A tool plate is pulled back by an air cylinder with 529 N and must come to rest on a soft pad, at a distance from the housing that the user sets with a spanner. This part carries the pad, screws into an M6 thread 17 mm deep in the housing's front face, and is locked by a nut 5.2 mm high; at the basic setting the plate stops 12.8 mm from that face, and at least 4 mm more must be possible. The pad is 3.6 mm high and 7.8 mm in diameter, with a barb of 8.5 mm from 0.6 to 1.3 mm above its foot, and 1.6 mm of it should stand proud. We make 5,000 a year.

With 1.6 mm of pad and a 4 mm head, the head's underside stands 7.2 mm off the housing. The nut fits beneath it with 2 mm to spare.

The shank is 22 mm long, so 14.8 mm is in the housing at the basic setting. Five turns out give 5 mm of adjustment and leave 9.8 mm in. Nothing prevents further turns. The load is compression: 529 N on the 20 mm² of an M6 thread is 26 MPa, which soft C10C carries.

At this volume I cold head the blank with its recess, trim the hexagon to 10 mm across flats and roll the thread. A lathe then cuts the undercut, which heading can't form. It is 8.5 mm wide under a 0.6 mm lip and catches the pad's barb. The wall left at the flats is 0.75 mm. The recess has a chamfered mouth, into which the pad can bulge.

The model, in FreeCAD:

```python
"""Stop bolt. The origin is in the head's underside, 7.2 mm off the housing at the basic setting; z points to the plate."""

import FreeCAD as App
import Part
from FreeCAD import Vector
from math import cos, radians, sin, tan

EDGE = 0.3  # broken edges
M6 = (6, 1, 5)
TIP_EDGE = 0.6
HEX_AF = 10
HEX_L = 4
STOP_SHANK = 22
PAD_D = 7.8
PAD_SUNK = 2
BARB_D = 8.5
UNDERCUT_LIP, UNDERCUT_W = 0.6, 1.3  # in the bolt's head, for the barb


def half_section(points):
    """Half the section of a round piece, from its (diameter, z) corners."""
    corners = [Vector(d / 2, 0, z) for d, z in points]
    return Part.Face(Part.makePolygon(corners + corners[:1]))


def hexagon(across_flats, z):
    radius = across_flats / 2 / cos(radians(30))
    corners = [Vector(radius * cos(radians(a)), radius * sin(radians(a)), z) for a in range(0, 360, 60)]
    return Part.Face(Part.makePolygon(corners + corners[:1]))


def hexagon_crown(height):
    """What the 30 degree chamfers leave of an M6 hexagon."""
    wide = HEX_AF + 2
    drop = tan(radians(30))
    return half_section([(0, 0), (HEX_AF - EDGE, 0), (wide - EDGE, drop), (wide - EDGE, height - drop), (HEX_AF - EDGE, height), (0, height)])


def flat_hole(d, depth, edge=EDGE):
    """A flat-bottomed hole with a chamfered mouth, from z = 0 down."""
    section = half_section([(0, 0), (d + 2 * edge, 0), (d, -edge), (d, -depth), (0, -depth)])
    return section.revolve(Vector(0, 0, 0), Vector(0, 0, 1), 360)


head = hexagon(HEX_AF, 0).extrude(Vector(0, 0, HEX_L))
head = head.common(hexagon_crown(HEX_L).revolve(Vector(0, 0, 0), Vector(0, 0, 1), 360))

shank = Part.makeCylinder(M6[0] / 2, STOP_SHANK, Vector(0, 0, -STOP_SHANK))
tip = min(shank.Edges, key=lambda e: e.CenterOfMass.z)
shank = shank.makeChamfer(TIP_EDGE, [tip])

bolt = head.fuse(shank).removeSplitter()
bolt = bolt.cut(flat_hole(PAD_D, PAD_SUNK).translated(Vector(0, 0, HEX_L)))  # the pad bulges into the chamfer
bolt = bolt.cut(Part.makeCylinder(BARB_D / 2, UNDERCUT_W, Vector(0, 0, HEX_L - UNDERCUT_LIP - UNDERCUT_W)))

result = bolt
Part.show(result)
```
